This part closes the bottom of a wall-hung cabinet for an outdoor 480 V switchboard. Heights count from the cabinet's underside, depths from its front face.

- Two side walls, 2 mm thick with outer faces 813 mm apart, stand on it, as does the back, whose outer face lies 267 mm deep.
- The door's foam seal presses on the front face between heights 6 and 22 mm, with 130 N in all.
- A roller 13 mm wide carries the shut door. It touches down at mid-width, height 28 and depth 11 mm, with up to 300 N.
- At least 12 branch conduits leave downward, in 28.2 mm holes for 3/4 inch and 34.9 mm holes for 1 inch. Unused outlets stay shut; a screwdriver opens them.
- Rain that gets in must run out.
- Our press brake clears no inward return deeper than 30 mm, and there is no money for press tools of this size.
- 2,000 a year.

One sheet has to be floor, sealing face and roller track. I fold it from 2 mm galvanised steel, punched on a turret, then welded into the cabinet and powder coated against rain.

The front turns up 28 mm, which leaves 20 mm flat between the bends for the 16 mm seal. It then turns in 28 mm at the height where the roller runs. That return stays within the brake's 30 mm. It is cut back 2.3 mm at each end, so that it fits between the side walls.

Fourteen knockouts stand in two rows of seven, at 100 mm pitch. Each disc is sheared round and pushed 1.6 mm inward, held only by two ties 3 mm wide. A screwdriver twists it out, and the powder coat fills the 0.1 mm slit until then.

The upturned front would hold water like a tray, so two 4 mm drain holes sit near the rear corners.

The part in CadQuery (millimetres):

```python
"""Floor.

X runs across from mid-width, Y up from the underside, Z forward from the front face: depths, DRAIN_Y too, lie at negative Z.
"""

import cadquery as cq

SHEET = 2
BEND = 2 * SHEET  # outside radius
SEAM = 0.3
BOX_W = 813
BOX_D = 267
SILL = 28
JAMB = 28  # the frame turns in all round; 32 would foul a gooseneck punch
DRAIN_X, DRAIN_Y, DRAIN = 385, 250, 4
KNOCKOUT_ROWS = ((120, 28.2), (200, 34.9))  # depth and diameter: the branch circuits leave by 3/4 and 1 inch conduit, UL 50
KNOCKOUTS, KNOCKOUT_PITCH, KNOCKOUT_H, KNOCKOUT_SLIT, KNOCKOUT_TIE = 7, 100, 1.6, 0.1, 3
KNOCKOUT_XS = [(k - KNOCKOUTS // 2) * KNOCKOUT_PITCH for k in range(KNOCKOUTS)]


def spots(places, d):
    return cq.Workplane("XZ").pushPoints(places).circle(d / 2).extrude(-SHEET)


def pair(apart, y):
    return [(-apart / 2, y), (apart / 2, y)]


def end_wall(rim):
    wall = (
        cq.Workplane("YZ")
        .polyline([
            (rim, -JAMB),
            (rim, 0),
            (0, 0),
            (0, -BOX_D),
            (SHEET, -BOX_D),
            (SHEET, -SHEET),
            (rim - SHEET, -SHEET),
            (rim - SHEET, -JAMB),
        ])
        .close()
        .extrude(BOX_W / 2, both=True)
    )
    wall = wall.edges("|X").edges(">>Z[-2]").fillet(BEND - SHEET)
    wall = wall.edges("|X").edges(">Z").fillet(BEND)
    notches = (  # the return lies between the box's sides
        cq.Workplane("XY", origin=(0, 0, -BEND - JAMB))
        .pushPoints(pair(BOX_W, rim))
        .box(2 * (SHEET + SEAM), 2 * SHEET, JAMB, centered=(True, True, False))
    )
    return wall.cut(notches)


floor = end_wall(SILL).cut(spots(pair(2 * DRAIN_X, -DRAIN_Y), DRAIN))
for depth, d in KNOCKOUT_ROWS:  # sheared right through but for two ties, about which a screwdriver twists them out; the powder coat seals the cut
    places = [(x, -depth) for x in KNOCKOUT_XS]
    plane = cq.Workplane("XZ", origin=(0, KNOCKOUT_H, 0))
    discs = plane.pushPoints(places).circle(d / 2 - KNOCKOUT_SLIT).extrude(-SHEET)
    ties = plane.pushPoints(places).rect(d + KNOCKOUT_SLIT, KNOCKOUT_TIE).extrude(-SHEET)
    floor = floor.cut(spots(places, d)).union(discs.union(ties))

result = floor
```
